- Moving table of a small air slide; carries 0.6 kg and 1.2 N m of pitch.
- Datum: its rear face y = 0, centre x = 0, slide's mounting face z = 0 (mm).
- Tool face z = 20: M3 at x = ±10, y = 17, 37, 57; 2.5 dowels at x = 0, y = 37, 57.
- Two rails below, 7.2 wide, 4 high, y = 1.5 to 49.5, tops at z = 16.3, inner faces at x = ±5.8. M2 screws at x = ±10, y = 9, 25.5, 42. The left rail must be pressed inwards.
- Plates on the rail ends reach x = 10.9.
- A fixed rail, 10 wide, runs between them up to z = 16.3; the base's top is at z = 11.7.
- Roller cages in the gaps beside the fixed rail, x = ±5.1 to ±5.7, reach up to z = 16.5.
- M3 screw heads pass at x = 0, y = 9.5, 29.5, 49.5.
- A 3.8 stop tip strikes the rear at x = 14, z = 14.7 with 130 N.
- Front plate: seats at y = 62.5; M2.5 at x = ±12.5, z = 14.3.
- 2,000 a year.

The section hardly changes along the length, so the table is a sawn length of extruded 6063-T6, 32 mm wide and 8 mm high. It clears the base by 0.3 mm.

One milled pocket seats both rails in a single pass, so their seats are level. It is 0.2 mm wider on the left, where three M2 set screws through the skirt push that rail inwards.

The stop tip starts at x = 12.1, but the pocket reaches x = 13. The right skirt therefore turns in behind its rail, 1.3 mm thick, to x = 11.3. The whole tip lands on metal, and the rail's end plate still clears.

The deck over the rails is 3.7 mm, so four tool holes break through, and tool screws may enter only 3.5 mm. Over the fixed rail a channel leaves 0.5 mm of air. The dowel holes are blind, 2.2 mm deep, over a 0.8 mm floor.

CAD program (build123d, mm):

```python
"""Table."""

import math
from build123d import *

height = 20
edge_break = 0.2
M1_6, M2, M2_5, M3, M4, M5 = 1.6, 2, 2.5, 3, 4, 5
pitch = {M1_6: 0.35, M2: 0.4, M2_5: 0.45, M3: 0.5, M4: 0.7, M5: 0.8}
drill_point = 140
tap_run_out = 2  # pitches of drilled hole under a blind thread
mount_ys = (11, 31, 51)
dowel_d = 2.5
dowel_slot_l = 3.5
table_y, table_l, table_w, table_chamfer = 1.5, 62.5, 32, 1.5
skirt_z, deck_z = 12, 16.3
channel_w, channel_z = 11.8, 16.8
channel_r = 0.4
band_w, band_depth, band_slope = 12.5, 0.2, 20
access_d = 7
access_ys = [y - table_y for y in mount_ys]
tool_x, tool_ys, tool_depth = 10, (17, 37, 57), 4  # six M3; four end on the rails, so tool screws go in 3.5 at most
tool_dowel_depth = 2.2  # blind, over a floor of 0.8
pocket_l, pocket_r = 53.5, 3.5
anvil_x, anvil_t = 11.3, 1.3  # the right skirt turns in behind its rail, so that the adjuster's whole tip lands on metal
corner_r, corner_depth = 1.3, 1  # the cutter's run-out there, which clears the rail's corner
preload_gap = 0.2
band_z = height - band_depth
rail_gap = 0.8
outer_y, outer_w, outer_h = 3, 7.2, 4
outer_l, outer_pitch = 48, 16.5
centre_w = 10
guide_z = deck_z - outer_h / 2
track_x = (centre_w + rail_gap) / 2
outer_x = track_x + rail_gap / 2
pocket_right = outer_x + outer_w
pocket_left = -pocket_right - preload_gap
outer_mid = outer_y + outer_l / 2
outer_holes = (-outer_pitch, 0, outer_pitch)
rail_screw_ys = [outer_mid + y - table_y for y in outer_holes]
corner_x, corner_y = pocket_right + corner_depth - corner_r, anvil_t + corner_r
plate_screw_x = 12.5
plate_thread_l = 4.5
sides = (-1, 1)
FROM_TOP = (Align.CENTER, Align.CENTER, Align.MAX)
FRONT = (-90, 0, 0)
LEFT = (0, -90, 0)


def facing(way, points):
    """Places whose z axis points that way."""
    return [Location(point, way) for point in points]


def tap_drill(thread):
    return round(thread - pitch[thread], 2)


def point_l(d):
    return d / 2 / math.tan(math.radians(drill_point / 2))


def flat_hole(d, depth):
    Cylinder(d / 2, depth, align=FROM_TOP, mode=Mode.SUBTRACT)


def drilled_hole(d, depth):
    flat_hole(d, depth)
    with Locations((0, 0, -depth)):
        Cone(0, d / 2, point_l(d), align=FROM_TOP, mode=Mode.SUBTRACT)


def chamfer_mouth(d, width, angle=90):
    Cone(d / 2, d / 2 + width, width / math.tan(math.radians(angle / 2)), align=FROM_TOP, mode=Mode.SUBTRACT)


def tapped_hole(thread, depth):
    flat_hole(thread, depth)
    drilled_hole(tap_drill(thread), depth + tap_run_out * pitch[thread])


def table_section():
    """The extruded profile: a shallow band along the top and a channel for the centre rail."""
    with BuildSketch() as section:
        with Locations((0, skirt_z)):
            Rectangle(table_w, height - skirt_z, align=(Align.CENTER, Align.MIN))
            Rectangle(channel_w, channel_z - skirt_z, align=(Align.CENTER, Align.MIN), mode=Mode.SUBTRACT)
        fillet(section.vertices().group_by(Axis.Y)[1], channel_r)
        chamfer(section.vertices().group_by(Axis.Y)[-1], table_chamfer)
        with Locations((0, height)):
            Trapezoid(band_w, band_depth, band_slope, rotation=180, align=(Align.CENTER, Align.MIN), mode=Mode.SUBTRACT)
    return section.sketch


with BuildPart() as table:
    extrude(Plane.XZ * table_section(), table_l, dir=(0, 1, 0))
    chamfer(table.edges().group_by(Axis.Y)[0].filter_by_position(Axis.Z, height - table_chamfer, height), edge_break)
    # Pocket that seats both outer rails
    with BuildSketch(Plane.XY.offset(skirt_z)) as pocket:
        with Locations((pocket_left, 0)):
            Rectangle(pocket_right - pocket_left, pocket_l, align=Align.MIN)
        fillet(pocket.vertices().group_by(Axis.Y)[-1], pocket_r)
        with Locations((anvil_x, 0)):
            Rectangle(pocket_right - anvil_x, anvil_t, align=Align.MIN, mode=Mode.SUBTRACT)
        with Locations((corner_x, corner_y)):
            Circle(corner_r)
    extrude(amount=deck_z - skirt_z, mode=Mode.SUBTRACT)
    # Access to the body's mounting screws
    with Locations([(0, y, band_z) for y in access_ys]):
        Hole(access_d / 2)
        chamfer_mouth(access_d, edge_break)
    # Tool face
    with Locations([(s * tool_x, y, height) for s in sides for y in tool_ys]):
        tapped_hole(M3, tool_depth)
        chamfer_mouth(M3, edge_break)
    with BuildSketch(Plane.XY.offset(band_z)):
        with Locations((0, tool_ys[2])):
            Circle(dowel_d / 2)
        with Locations((0, tool_ys[1])):
            SlotOverall(dowel_slot_l, dowel_d, rotation=90)
    extrude(amount=-tool_dowel_depth, mode=Mode.SUBTRACT)
    chamfer(table.edges(Select.LAST).group_by(Axis.Z)[-1], edge_break)
    # Rail screws, preload screws and front plate screws
    with Locations([(s * tool_x, y, height) for s in sides for y in rail_screw_ys]):
        Hole(M2 / 2)
        chamfer_mouth(M2, edge_break / 2)
    with Locations(facing(LEFT, [(-table_w / 2, y, guide_z) for y in rail_screw_ys])):
        flat_hole(M2, table_w / 2)
    with Locations(facing(FRONT, [(s * plate_screw_x, table_l, guide_z) for s in sides])):
        tapped_hole(M2_5, plate_thread_l)

result = table.part
```
